Inside a field robot's pod, five sealed electrical units need a common mounting that also spreads their heat and bonds their cases to earth. Take the lower screw on the first post as datum.

Two 40 mm posts stand 920 mm apart, each with M6 threads at heights 0 and 310. The room runs from 25 before the first post to 80 past the second, and from 80 below datum to 540 above.

The units, each held by four M5 screws (spacing along × up):
- traction inverter, 4.5 kg: 218 × 156
- two servo drives, 1 kg each: 108 × 136
- converter, 1.2 kg: 178 × 66
- control case, about 1.5 kg: 244 × 132

The inverter's motor cable leaves toward the second post's end. Power cables must run apart from signal cables, and all need tying. The machine shakes over rough ground. Air in the pod is dusty and sometimes damp. 60 a year.

Heat and earthing both ask for bare metal, so this is a flat 5052 aluminium plate, laser cut, drilled and tapped, with no coating. At 5 mm thick it gives the M5 screws nearly one diameter of thread, so no nuts are needed behind it.

The plate measures 960 × 545 mm and weighs about 7 kg. Four 6.6 mm holes fix it to the posts. The inverter sits nearest the second post, 770 mm along, where its motor cable leaves. The servo drives follow at 560 and 410 mm. The converter and the control case share the place at 170 mm, one above the other.

That leaves clear lanes along the edges. Pairs of slots for cable ties run in one row below the units, for power, and in two rows above them, for signals and the trunk cable. Two more pairs below the units hold the battery and tool cables. Ties through slots need no clips or screws.

The part in CadQuery (millimetres):

```python
"""Node panel. x runs from the first post to the second and y up; the datum screw is at x 160, y 1430. The node case is the control case."""

import cadquery as cq


def grid(xs, ys):
    return [(x, y) for x in xs for y in ys]


def both(*values):
    return [sign * v for v in values for sign in (-1, 1)]


def moved(points, by):
    return [(x + by[0], y + by[1]) for x, y in points]


CLEAR = {3: 3.4, 4: 4.5, 5: 5.5, 6: 6.6, 8: 9, 10: 11, 12: 13.5, 16: 17.5, 20: 22}  # ISO 273, medium
POST_YS, POST_HOLE_ZS = (160, 1080), (1430, 1740)
PANEL_T = 5
PANEL_YS = (140, 1100)
PANEL_ZS = (1375, 1920)
UNIT_Z = 1680
UNIT_EAR = 9
INVERTER = (180, 200, 80)
SERVO_DRIVE = (160, 90, 55)
CONVERTER = (90, 160, 55)
INVERTER_Y, STEER_DRIVE_Y, TOOL_DRIVE_Y, NODE_Y = 930, 720, 570, 330
CONVERTER_Z = 1610
NODE_Z = 1760
NODE_CASE = (156, 226, 33)
POWER_LANE_Z, SIGNAL_LANE_Z, TRUNK_LANE_Z, LANE_TIES = 1450, 1870, 1900, (200, 480, 640, 830)
PACK_TIE, TOOL_TIE = (180, 1510), (330, 1400)


def swapped(points):
    return [(y, x) for x, y in points]


def tie_bridges(points):
    """The centres of a pair of slots for a cable tie at each point."""
    return [p for point in points for p in moved(grid([0], both(8)), point)]


def unit_screws(size):
    return grid(both(size[0] / 2 - 12), both(size[1] / 2 + UNIT_EAR))


units = [(CONVERTER, NODE_Y, CONVERTER_Z), (NODE_CASE, NODE_Y, NODE_Z)]

drives = [(INVERTER, INVERTER_Y, UNIT_Z), (SERVO_DRIVE, STEER_DRIVE_Y, UNIT_Z), (SERVO_DRIVE, TOOL_DRIVE_Y, UNIT_Z)]

panel = (
    cq.Workplane("XY")
    .box(PANEL_YS[1] - PANEL_YS[0], PANEL_ZS[1] - PANEL_ZS[0], PANEL_T, centered=False)
    .translate((PANEL_YS[0], PANEL_ZS[0], 0))
    .edges("|Z")
    .fillet(10)
    .faces(">Z")
    .workplane(origin=(0, 0, PANEL_T))
    .pushPoints(grid(POST_YS, POST_HOLE_ZS))
    .hole(CLEAR[6])
    .pushPoints([p for size, *at in drives + units for p in moved(swapped(unit_screws(size)), at)])
    .hole(5)
    .pushPoints(tie_bridges([*grid(LANE_TIES, (POWER_LANE_Z, SIGNAL_LANE_Z, TRUNK_LANE_Z)), PACK_TIE, TOOL_TIE]))
    .slot2D(14, 6)
    .cutBlind(-PANEL_T)
)

result = panel
```
